- Joins the two crossed levers of a nail clipper, which swing 18° on each other.
- Datum: the plane where the levers meet. Each has a 4.5 mm bore ending 5.45 mm from it, in a recess 1.8 mm deep: 6.8 mm wide on the near side, 7.3 mm on the far side.
- The near lever is fixed to the pivot; the far one turns on it with 0.02 to 0.05 mm of clearance.
- On the far side, an M3 × 6 button-head screw and a 7 × 0.5 mm washer retain the far lever. Tightening must not pinch the levers, whose total side play is 0.06 mm.
- The near end shows a small flower and may not stand proud of the lever.
- Shear at the datum plane: 580 N.
- 20,000 cuts, in damp; 200,000 a year.

One shank does two jobs. A 4.52 mm seat, 5 mm long, is pressed into the near lever. Behind a short lead-in cone, a 4.47 mm journal carries the far one with 0.03 mm of clearance.

The shank is 11.1 mm long under its head. The screw clamps the washer on the shank's end, so it cannot pinch the levers. The head stays 0.17 mm clear of its recess floor. The depth of pressing therefore sets the side play, and no length does.

The material is 420 stainless, cold headed with the flower in the punch. The petals are 0.2 mm deep without undercut, and the 6.6 mm head ends 0.2 mm below the lever's side. The M3 thread is 6.5 mm deep, with three pitches more for the tap. At the datum plane it leaves 8.6 mm² of shank: 580/8.6 = 67 MPa. The shank is hardened, then ground on its diameters and end, which set the fits.

CAD program (FreeCAD, mm):

```python
"""Pivot. The head stands on z = 0, and the levers meet at z = -5.62.
The seat is pressed into the near lever; the far lever turns on the journal.
The screw clamps the washer on the shank's end, so it can't pinch the levers."""

import math

import FreeCAD as App
import Part
from FreeCAD import Vector

BORE = 4.5
ROSE_D, ROSE_T, ROSE_EDGE_R = 6.6, 1.4, 0.25
PETALS, PETAL_AT, PETAL_L, PETAL_W, PETAL_DEPTH = 12, 1.85, 2, 0.65, 0.2
TIP_AT, TIP_L, TIP_W, WREATH_R, WREATH_W = 2.5, 0.7, 0.3, 2.9, 0.15  # short petals between the long ones, and a ring round them
BUD_R, BUD_H, BUD_RING_R = 0.7, 0.4, 1
SEAT_D, JOURNAL_D = BORE + 0.02, BORE - 0.03  # pressed into one lever, running in the other
SEAT_L, PIVOT_L = 5, 11.1  # the head stays clear of its floor, so no length sets the play
LEAD_IN, END_CHAMFER, NECK_R = 0.5, 0.2, 0.2  # cone ahead of the seat; the radius under the head
THREAD, PITCH, THREAD_L = 3, 0.5, 6.5  # M3 x 0.5 for the ISO 7380 screw
MOUTH_D, MOUTH_L = 3.2, 0.6  # with the washer, room for the two pitches of its run-out
TAP_DRILL, DRILL_L = THREAD - PITCH, THREAD_L + 3 * PITCH

Z_AXIS = Vector(0, 0, 1)


def polyline(points):
    """A wire through (x, z) points in the XZ plane."""
    return Part.makePolygon([Vector(x, 0, z) for x, z in points])


def turned(profile):
    """The solid that a closed profile makes round the Z axis."""
    return Part.Face(profile).revolve(Vector(0, 0, 0), Z_AXIS, 360)


def petal_ring(at, length, width, start):
    """Elliptical petals, evenly spaced round the Z axis."""
    ellipse = Part.Ellipse(Vector(at, 0, ROSE_T - PETAL_DEPTH), length / 2, width / 2)
    petal = Part.Face(Part.Wire([ellipse.toShape()])).extrude(Vector(0, 0, PETAL_DEPTH))
    return [petal.rotated(Vector(0, 0, 0), Z_AXIS, start + i * 360 / PETALS) for i in range(PETALS)]


def flower():
    """The petals that are sunk into the pivot's head."""
    floor = Vector(0, 0, ROSE_T - PETAL_DEPTH)
    wreath = Part.makeCylinder(WREATH_R, PETAL_DEPTH, floor).cut(
        Part.makeCylinder(WREATH_R - WREATH_W, PETAL_DEPTH, floor)
    )
    petals = petal_ring(PETAL_AT, PETAL_L, PETAL_W, 0)
    tips = petal_ring(TIP_AT, TIP_L, TIP_W, 180 / PETALS)
    bud_ring = Part.makeCylinder(BUD_RING_R, PETAL_DEPTH, floor)
    return wreath.multiFuse(petals + tips + [bud_ring])


journal, seat = JOURNAL_D / 2, SEAT_D / 2
pivot = turned(polyline([
    (0, -PIVOT_L), (journal - END_CHAMFER, -PIVOT_L), (journal, END_CHAMFER - PIVOT_L),
    (journal, -SEAT_L - LEAD_IN), (seat, -SEAT_L), (seat, 0),
    (ROSE_D / 2, 0), (ROSE_D / 2, ROSE_T), (0, ROSE_T), (0, -PIVOT_L),
]))
# the rim of the head, then the neck under it
rim = [e for e in pivot.Edges
       if isinstance(e.Curve, Part.Circle) and abs(e.Curve.Radius - ROSE_D / 2) < 1e-5]
pivot = pivot.makeFillet(ROSE_EDGE_R, rim)
neck = [e for e in pivot.Edges
        if isinstance(e.Curve, Part.Circle)
        and abs(e.Curve.Radius - seat) < 1e-5 and abs(e.Curve.Center.z) < 1e-5]
pivot = pivot.makeFillet(NECK_R, neck)

# the domed bud in the middle of the flower
dome_r = (BUD_R**2 + BUD_H**2) / (2 * BUD_H)
half_angle = math.asin(BUD_R / dome_r) / 2
dome = Part.Arc(
    Vector(0, 0, 0),
    Vector(dome_r * math.sin(half_angle), 0, dome_r * (math.cos(half_angle) - 1)),
    Vector(BUD_R, 0, -BUD_H),
).toShape()
sides = polyline([(BUD_R, -BUD_H), (BUD_RING_R, PETAL_DEPTH), (0, PETAL_DEPTH), (0, 0)])
bud = turned(Part.Wire([dome] + sides.Edges)).translated(Vector(0, 0, ROSE_T - PETAL_DEPTH))

thread = turned(polyline([
    (0, 0), (MOUTH_D / 2, 0), (MOUTH_D / 2, MOUTH_L), (THREAD / 2, MOUTH_L), (THREAD / 2, THREAD_L),
    (TAP_DRILL / 2, THREAD_L), (TAP_DRILL / 2, DRILL_L), (0, DRILL_L + 0.3 * TAP_DRILL), (0, 0),
])).translated(Vector(0, 0, -PIVOT_L))

result = pivot.cut(flower()).cut(bud).cut(thread).removeSplitter()
Part.show(result)
```
